Four power devices in a mains supply give off 35 W into this sink, which must stay below 100 °C in fan-driven air that flows along it and arrives at up to 55 °C. From its front end, three devices 15.5 mm wide are centred at 22, 39.5 and 57 mm, each with an M3 screw that reaches 5.6 mm into the sink, and a bridge rectifier 30 mm wide at 82 mm, whose live leads enter the circuit board 3.3 mm in front of the mounting face. M3 screws hold it from the board at 7 and 81 mm and from the cover at 4.7 and 67.3 mm, all 3.5 mm behind that face and 4.4 mm deep. The cover is 33.8 mm above the board, 33.5 over the last 6 mm, and there is 18 mm of depth behind the face. 20,000 a year.

The air runs lengthwise, so the fins do too, and an extrusion gives them directly. I saw 99 mm from a 6063-T6 profile 33 mm high and 17 mm deep, which leaves 0.8 mm under the cover for washers.

A spine 6.5 mm thick takes the device screws and has room for the upright M3 holes, threaded 6 mm deep. Eight 1 mm fins at 4.2 mm pitch stand 10.5 mm out from it. With the spine between them they offer about 190 cm². The air starts 45 K below the limit, but warms on its way. The seven gaps have a section of 7 x 3.2 x 10.5 = 235 mm², so at an assumed 6 m/s they pass 1.4 l/s, which 35 W warms by about 23 K. That leaves some 33 K on average and asks 35 / (0.019 x 33) = 56 W/m²K. Laminar flow in 3.2 mm gaps gives only about 45, so at that speed the sink would pass 100 °C, and it needs faster air. This is to be tested.

Device holes lie at the heights of fin gaps, so the drill comes out between fins. Below 2.6 mm the face steps back 1 mm, for more room to the live leads at the board.

The model, in CadQuery:

```python
"""PFC heat sink."""

import cadquery as cq

HEIGHT = 41.2
COVER_T = 0.8
M3 = 3
SINK_SCREW_X, SINK_SCREW_Y = (28.7, 91.3), 14.7
PCB = 1.6
STANDOFF_H = 5
BOARD_Z = STANDOFF_H + PCB
SINK_CLEAR = 0.8  # under the cover and its recess; washers fill it at the cover screws
SINK_H = HEIGHT - COVER_T - SINK_CLEAR - BOARD_Z
SINK_W, SINK_SPINE, SINK_AXIS, SINK_STEP, SINK_STEP_H = 17, 6.5, 3.5, 1, 2.6
FIN, FINS, FIN_PITCH, SINK_THREAD = 1, 8, 4.2, 6
FIN_GAPS = [SINK_H - FIN / 2 - FIN_PITCH * (k + 0.5) for k in range(FINS - 1)]
SINK_X = 24
SINKS = {"PFC": (SINK_X, SINK_SCREW_Y + SINK_AXIS, 0, 99, (7, 81), [x - SINK_X for x in SINK_SCREW_X]),
         "Inverter": (103, -34, 0, 72, (18.5, 53.5), ()),
         "Rectifier": (234, 34, 180, 36, (5, 31), ())}
THREE_PINS = [(5.45, 0), (0, 0), (-5.45, 0)]
TO3PF = dict(width=15.5, height=26.5, thickness=5.5, hole_from_top=4.5, lead_from_back=3.7, screw_z=FIN_GAPS[1], pins=THREE_PINS)
TO247 = dict(width=15.9, height=21, thickness=5, hole_from_top=6.2, lead_from_back=2.7, screw_z=FIN_GAPS[2], pins=THREE_PINS)
GBJ = dict(width=30, height=20, thickness=4.6, hole_from_top=9, lead_from_back=3, screw_z=FIN_GAPS[3],
           pins=[(12.5, 0), (2.5, 0), (-5, 0), (-12.5, 0)])  # + ~ ~ - from the left of its marked face
DEVICES = {"Q1": ("PFC", 22, TO3PF), "Q2": ("PFC", 39.5, TO3PF), "D2": ("PFC", 57, TO3PF), "D1": ("PFC", 82, GBJ),
           **{f"Q{3 + k}": ("Inverter", 9.75 + 17.5 * k, TO3PF) for k in range(4)},
           "D3": ("Rectifier", 9.25, TO247), "D4": ("Rectifier", 26.75, TO247)}


def devices_on(name):
    return [(x, case) for sink, x, case in DEVICES.values() if sink == name]


def sink_body(length):
    """The devices lie on y = 0; the foot steps back from their leads."""
    spine = (
        cq.Workplane("YZ")
        .polyline([(0, SINK_STEP_H), (0, SINK_H), (-SINK_SPINE, SINK_H), (-SINK_SPINE, 0), (-SINK_STEP, 0), (-SINK_STEP, SINK_STEP_H)])
        .close()
        .extrude(length)
    )
    fins = (
        cq.Workplane("YZ")
        .pushPoints([(-SINK_W / 2, SINK_H - FIN / 2 - k * FIN_PITCH) for k in range(FINS)])
        .rect(SINK_W, FIN)
        .extrude(length)
    )
    return spine.union(fins).edges("|X").filter(lambda e: e.Center().y < -SINK_STEP - 1).fillet(0.4)


name = "PFC"

length, feet, tops = SINKS[name][3:]
sink = (
    sink_body(length)
    .copyWorkplane(cq.Workplane("ZX"))
    .pushPoints([(case["screw_z"], x) for x, case in devices_on(name)])
    .hole(M3, SINK_W)
    .copyWorkplane(cq.Workplane("YX"))
    .pushPoints([(-SINK_AXIS, x) for x in feet])
    .cboreHole(2.5, M3, SINK_THREAD, SINK_THREAD + 1.5)
    .copyWorkplane(cq.Workplane("XY", origin=(0, 0, SINK_H)))
    .pushPoints([(x, -SINK_AXIS) for x in tops])
    .cboreHole(2.5, M3, SINK_THREAD, SINK_THREAD + 1.5)
)

result = sink
```
